Two gas flows on a plasma cleaner's front are set by hand, each with a needle valve whose stem this part turns between finger and thumb; 200 a year are needed. Counted forward from the flowmeter's face with the valve shut, a fixed gland 18 mm across ends at 5 mm, the needle's 5 mm thread ends at 7 mm, and a plain stem of 3.95 mm runs on to 14.5 mm, with a flat 0.5 mm deep along its last 6 mm. Opening takes four turns and moves the stem 2 mm outward, against a torque of about 0.05 N·m by estimate; the knob must not slip on the stem or rub on the gland, and has to come off for service.

Fine flow setting needs a grip that turns with the needle without slip. The knob is turned from aluminium 6061-T6 and anodised black; at 200 a year that needs no mould.

At 15 mm across, the finger force is only 0.05 / 0.0075 = 7 N, so a smooth rim is enough. It is 11 mm long, with a 2 mm bevel round the front for the fingertips.

A 4 mm bore, 8 mm deep, takes the 7.5 mm of plain stem and leaves 0.5 mm at its end. The knob's back can therefore rest on the shoulder of the needle's thread, 2 mm in front of the gland, and opening only moves it further away. The front stays closed by 3 mm of metal.

An M3 set screw enters from the side, 4 mm from the back, which is well within the stem's flat. It drives the needle by the flat and loosens with a hexagon key.

CAD program (build123d, mm):

```python
"""Gas knob. z = 0 is its back, 7 mm in front of the flowmeter's face with the valve shut, and +z looks forward."""

from functools import cache
from build123d import *

UP = (0, 0, 1)
FRONT = (0, -1, 0)
BACK = (0, 1, 0)
LEFT = (-1, 0, 0)
RIGHT = (1, 0, 0)
CENTRE = [(0, 0)]
M3 = 3
NEEDLE_STEM = 4
GAS_KNOB = (15, 11)
GAS_KNOB_BEVEL = 2
GAS_KNOB_BORE = 8


def facing(point, way=UP, across=None):
    """A plane through point that looks along way; on upright planes y points up."""
    return Plane(point, across or {BACK: LEFT, RIGHT: BACK, LEFT: FRONT}.get(way, RIGHT), way)


def level(z):
    return Plane.XY.offset(z)


def discs(d, places=CENTRE):
    with BuildSketch() as sketch:
        with Locations(*places):
            Circle(d / 2)
    return sketch.sketch


def sink(sketch, plane, depth):
    """Cuts the sketch from the plane down into the piece that is being built."""
    extrude(plane * sketch, -depth, mode=Mode.SUBTRACT)


@cache
def make_gas_knob():
    d, h = GAS_KNOB
    with BuildPart() as part:
        extrude(discs(d), h)
        chamfer(part.edges().group_by(Axis.Z)[-1], GAS_KNOB_BEVEL)
        sink(discs(NEEDLE_STEM), level(GAS_KNOB_BORE), GAS_KNOB_BORE)
        sink(discs(M3), facing((0, -d / 2, GAS_KNOB_BORE / 2), FRONT), d / 2)
    return part.part


result = make_gas_knob()
```
